A folded 304 tray in a centrifuge rotor needs stiffening lengthwise. Two ribs go under each of two trays, so 1,200 a year. Heights are from the floor's underside, lengths from the middle.

The floor is 2 mm thick and 86.6 mm wide, with edges turned up to 8 mm at mid-length. At full speed 1.93 kN, spread evenly, presses it down between end walls whose mid-planes are 134.8 mm apart. Keep under 72 MPa.

The end walls have their inner faces at 66.4 mm and outer faces at 68.4 mm, and join the floor in folds of 4 mm outer radius. Each fold has a slot 3.2 mm wide, from 64.1 mm outward and up to 4.6 mm high. The rib's ends should use these slots to locate a plate 127.76 mm long with about 0.3 mm of play a side, and to set the walls' position for welding.

Two 3 mm cross ribs pass at 32 mm either side, filling the top 4 mm. The bench is 15 mm below the floor.

The depth comes first. The load gives 1,930 x 134.8 / 8 = 32.5 N m. Two ribs 3 mm thick and 14 mm deep, welded to the floor, make a section modulus of about 470 mm³, so 69 MPa. That depth also leaves 1 mm over the bench.

The piece is flat, so it is laser-cut and needs no tooling. I use 304, the tray's own steel, for the weld.

Each end slopes up at 50° from the belly, fills its slot flush with the wall and rises inside as a horn, 8 mm above the floor. The horn's inner face, at 64.2 mm, gives the plate 0.32 mm a side. It is upright for 4.5 mm, then leans back 2.2 mm to lead the plate in. Its outer face stands at 66.4 mm, and the wall is set against it.

Two laps in the upper edge, 3.2 mm wide and 4.1 mm deep, take the cross ribs.

CAD program (CadQuery, mm):

```python
"""Long rib. Lying flat, with the laps for the cross ribs in its upper edge."""

from math import radians, tan
import cadquery as cq

NEST_L = 128.4
FLAT_MARGIN = 0.2
SHEET, BEND_R = 2, 2
FOLD_R = BEND_R + SHEET
RIB_T, RIB_PLAY, RIB_R, LAP = 3, 0.1, 15, 4
LONG_DEPTH = 14
LONG_SLOPE = 50
LONG_NOSE = 2
CROSS_PITCH = 64
HORN_H, HORN_FACE, SHOULDER_H = 8, 4.5, 0.5  # the ribs' ends rise through the folds as horns with a lead-in


def rib_blank(nest, depth, slope, nose):
    """From the underside of the floor. Each end fills its slot, hangs below the fold by nose, and has a horn that the wall is set against."""
    wall, edge = nest / 2 + FLAT_MARGIN + BEND_R, nest / 2 + FLAT_MARGIN + FOLD_R
    chin = edge, FOLD_R - nose - FOLD_R * tan(radians(90 - slope) / 2)
    belly = edge - (chin[1] + depth) / tan(radians(slope)), -depth
    return (
        cq.Workplane("XY", origin=(0, 0, -RIB_T / 2))
        .polyline([(0, 0), (0, -depth), belly, chin, (edge, FOLD_R + SHOULDER_H), (wall, FOLD_R + SHOULDER_H),
                   (wall, SHEET + HORN_H), (nest / 2, SHEET + HORN_FACE), (nest / 2, 0)])
        .close()
        .extrude(RIB_T)
        .edges(cq.selectors.NearestToPointSelector((*belly, 0)))
        .fillet(RIB_R)
        .edges(cq.selectors.NearestToPointSelector((*chin, 0)))
        .fillet(FOLD_R)
        .mirror("YZ", union=True)
    )


laps = (
    cq.Workplane("XY")
    .rarray(CROSS_PITCH, 1, 2, 1)
    .box(RIB_T + 2 * RIB_PLAY, 2 * (LAP + RIB_PLAY), RIB_T)
)

result = rib_blank(NEST_L, LONG_DEPTH, LONG_SLOPE, LONG_NOSE).cut(laps)
```
